A prosthetic knee swings on one cross shaft. It turns with the knee head and runs directly in needle bearings, which have no inner rings.

All positions are from the shaft's middle:
- Two sealed needle bearings for a 14 mm shaft, 16 mm wide, outer ends at ±31.4 mm.
- The head's 14 mm bore bears from -14 to +10.9 mm. An M5 set screw in the head, at +6.5 mm, must keep the shaft from turning or sliding.
- A cap screws into each end with an M10 x 1 thread 8 mm long. It turns with the shaft and must not rub on the bearing.

Each bearing carries up to 7.8 kN, at rest, when the wearer squats. In walking the shaft swings through about 60° at every step. Expect sweat and rain. The shaft is pushed in from one side, through the bearing seals. We make 5,000 a year.

Needles rolling on the bare shaft need a hard, ground surface, while the squat load needs a tough core. Case-hardened 16MnCr5 gives both. The shaft is turned, hardened, ground and thinly chromed against sweat, to a finished size of 14 h5, which is 13.992 to 14.000 mm; the model has the middle, 13.996 mm. These bearings want h5: a shaft of 13.976 mm would be 0.016 mm below its limits, and give the knee needless play. The head's designer is asked to make its bore 14 H7, which is 14.000 to 14.018 mm, so that the shaft still slides in.

The bearing's middle is 12.5 mm from the edge of the head's bore on the worse side. 7.8 kN x 12.5 mm is 98 Nm, or about 440 MPa on the hollow section.

A 9 mm hole runs right through. It costs 17% of the bending strength, saves about 32 g, and is the tapping size for the M10 x 1 threads, which are 10 mm deep.

At 63.6 mm long, the shaft stands 0.4 mm past each bearing, so the caps tighten on the shaft alone. A flat 8 mm wide, 0.5 mm deep, takes the set screw; any burr stays below the ground surface. Both ends taper over 0.9 mm to enter the seals. Square ends on the flat would be steps 0.5 mm high, which can cut the seals as the shaft is pushed through. So both slope up over 0.9 mm within the flat's 8 mm, and their edges are polished round; that leaves 6.2 mm level for the M5 screw.

The part in FreeCAD (millimetres):

```python
"""Main shaft."""

import FreeCAD as App
import Part
from FreeCAD import Vector

FINE = 1  # pitch of the M10 fine threads
SHAFT_SCREW_Y = 6.5
SHAFT_D, SHAFT_HALF, SHAFT_FLAT, SHAFT_THREAD = 14, 31.8, (6.5, 8), (10, 10)  # flat: height and width; thread: size and depth
FLAT_SLOPE = 0.9  # length of the slope at each end of the flat, which spares the seals; its edges are polished round
SHAFT_R = SHAFT_D / 2 - 0.002  # the middle of 14 h5, with the chrome
SHAFT_OUTSIDE = [(6.5, -SHAFT_HALF), (SHAFT_R, 0.9 - SHAFT_HALF), (SHAFT_R, SHAFT_HALF - 0.9), (6.5, SHAFT_HALF)]


def outline(points):
    """A face through the points."""
    return Part.Face(Part.makePolygon([*points, points[0]]))


thread_d, thread_depth = SHAFT_THREAD
inside = (thread_d - FINE) / 2
half_section = outline([Vector(x, 0, z) for x, z in [*SHAFT_OUTSIDE, (inside, SHAFT_HALF), (inside, -SHAFT_HALF)]])
shaft = half_section.revolve(Vector(0, 0, 0), Vector(0, 0, 1), 360)

for z in (SHAFT_HALF - thread_depth, -SHAFT_HALF):
    shaft = shaft.cut(Part.makeCylinder(thread_d / 2, thread_depth, Vector(0, 0, z)))

height, width = SHAFT_FLAT
# the slopes meet the ground surface at the flat's full width, and the cutter runs on as far outside it
level, over, outside = width / 2 - FLAT_SLOPE, width / 2 + FLAT_SLOPE, 2 * SHAFT_R - height
flat = [(-height, SHAFT_SCREW_Y - level), (-height, SHAFT_SCREW_Y + level), (-outside, SHAFT_SCREW_Y + over), (-outside, SHAFT_SCREW_Y - over)]
shaft = shaft.cut(outline([Vector(-6, y, z) for y, z in flat]).extrude(Vector(12, 0, 0)))

result = shaft.removeSplitter()
Part.show(result)
```
